One lever has to turn two belt guides together, one on each side of a track chassis. Measured from the machine's centre plane, the lever's hub sits from 137 to 207 mm on the left. The guides' hubs run from 209 to 288.5 mm on both sides, and each is itself a 40 mm journal in a fixed bush.

The lever puts in up to 1,165 N·m, normally shared equally by the guides. Its actuator pulls on it with 15 kN, 162 mm left of the centre plane; the middles of the bushes lie 224 mm out on both sides. Hubs must slide on from the ends, and an M10 screw with a washer at each end keeps the guides from moving outwards. Movement is slow, through 16 degrees. We make 150 a year.

Three hubs carry the torque and all slide on from the ends, so the shaft is plain hexagon bar: it drives at any point along its length, with no keys and no keyway notches. The bar is sawn to 577 mm, flush with the outer hubs, and tapped M10, 25 mm deep, at both ends.

The 40 mm journals set the limit on size. A hexagon of 27 mm across flats measures 31.2 mm over its corners and leaves 4.4 mm of hub wall. Half the torque gives 583,000 / (0.188 × 27³) = 158 MPa; all of it on one side gives 315 MPa. The actuator's pull also bends the bar, at the inner end of the lever's hub with 15,000 × 62 / 448 × 361 = 749,000 N·mm, and 749,000 / (0.104 × 27³) = 366 MPa. Bending and torsion together come to at most 457 MPa, or 657 MPa with all the torque on one side. So the steel is 42CrMo4, quenched and tempered, which yields at 750 MPa; annealed bar is too weak. The long side still twists 2 to 3 degrees under half the torque, so the right guide lags a little.

The model, in build123d:

```python
"""Torque shaft. Bright hexagon bar; the hubs of the lever and the guides slide onto it."""

import math
from build123d import *

LEFT, RIGHT = SIDES = (-1, 1)


def polar(length, angle, start=(0, 0)):
    return (start[0] + length * math.cos(math.radians(angle)), start[1] + length * math.sin(math.radians(angle)))


TORQUE_FLATS = 27
END_THREAD = 2.5
KNEE_SHAFT_HALF = 288.5


def rounded(points, radii, closed=False):
    """Lines through the points, with an arc of its radius at each corner."""
    points, stops = [Vector(p) for p in points], []
    for k, (corner, radius) in enumerate(zip(points, radii)):
        if not radius or not closed and k in (0, len(points) - 1):
            stops.append((corner, None, corner))
            continue
        back, on = (points[k - 1] - corner).normalized(), (points[(k + 1) % len(points)] - corner).normalized()
        half = math.radians(back.get_angle(on)) / 2
        lead = radius / math.tan(half)
        stops.append((corner + back * lead, corner + (back + on).normalized() * (radius / math.sin(half) - radius), corner + on * lead))
    edges = []
    for k, (start, middle, end) in enumerate(stops):
        if middle is not None:
            edges.append(Edge.make_three_point_arc(start, middle, end))
        following = stops[(k + 1) % len(stops)][0]
        if (closed or k < len(stops) - 1) and (following - end).length > 1e-4:
            edges.append(Edge.make_line(end, following))
    return Wire(edges)


def outline(points):
    """A face from corners (x, y) or (x, y, radius)."""
    if sum(a[0] * b[1] - b[0] * a[1] for a, b in zip(points, [*points[1:], points[0]])) < 0:
        points = points[::-1]
    return Face(rounded([p[:2] for p in points], [p[2] if len(p) > 2 else 0 for p in points], closed=True))


def aim(point, way):
    """A place whose z points along way."""
    way = Vector(way).normalized()
    return Plane(point, x_dir=(0, 1, 0) if abs(way.X) > 0.9 else Vector(1, 0, 0) - way * way.X, z_dir=way).location


def circle_of(radius, count, first=45):
    return [polar(radius, first + 360 * k / count) for k in range(count)]


def hexagon(flats):
    return outline(circle_of(flats / math.sqrt(3), 6, 0))


with BuildPart() as shaft:
    extrude(hexagon(TORQUE_FLATS), KNEE_SHAFT_HALF, both=True)
    with Locations([aim((0, 0, end * KNEE_SHAFT_HALF), (0, 0, end)) for end in SIDES]):
        Hole(10 / 2, END_THREAD * 10)

result = shaft.part
```
